Offcuts and soot collect in the smoke duct of a laser cutter. The duct is raked out through a window at each end, which this part closes.

- The window is 220 mm wide and 210 mm high, with 15 mm corners, in a flat steel end plate 290 x 282 mm and 4 mm thick. Datum is the window's centre.
- The end plate has four M5 threads at 125 mm to either side and 120 mm above and below.
- The duct runs at 20 mbar below room pressure.
- A fitter opens it with a hex key; the screws are M5 x 8 button heads.
- Air inside carries warm smoke and dust.
- Quantity: 80 a year.

Suction pulls this cover onto its seat: 0.002 N/mm² x 220 x 210 mm = 92 N. So it needs no latch and little stiffness. A flat sheet of 2 mm S235 bows about 0.1 mm in the middle under that pressure, with edges taken as free to turn.

It measures 270 x 260 mm, which laps the window by 25 mm all round and still stays inside the end plate. Metal lies on metal without a gasket; any leak draws room air in and lets no smoke out.

Four 5.5 mm holes match the threads and lie 10 mm in from the edges. An M5 x 8 screw passes the 2 mm sheet and fills all 4 mm of thread. The corners have an 8 mm radius, since the sheet is handled with gloves off. The laser cuts outline and holes in one go, and powder coating keeps off rust.

The part in CadQuery (millimetres):

```python
"""Duct door."""

import cadquery as cq

CLEAR = {3: 3.4, 4: 4.5, 5: 5.5, 6: 6.6, 8: 9, 10: 11, 12: 13.5}  # ISO 273 medium
DUCT_T = 2
DUCT_DOOR = (220, 210)
DUCT_DOOR_HOLES = [(u, v) for u in (-125, 125) for v in (-120, 120)]

door = (
    cq.Workplane("XY")
    .box(DUCT_DOOR[0] + 50, DUCT_DOOR[1] + 50, DUCT_T, centered=(True, True, False))
    .edges("|Z")
    .fillet(8)
    .cut(cq.Workplane("XY").pushPoints(DUCT_DOOR_HOLES).circle(CLEAR[5] / 2).extrude(DUCT_T))
)

result = door
```
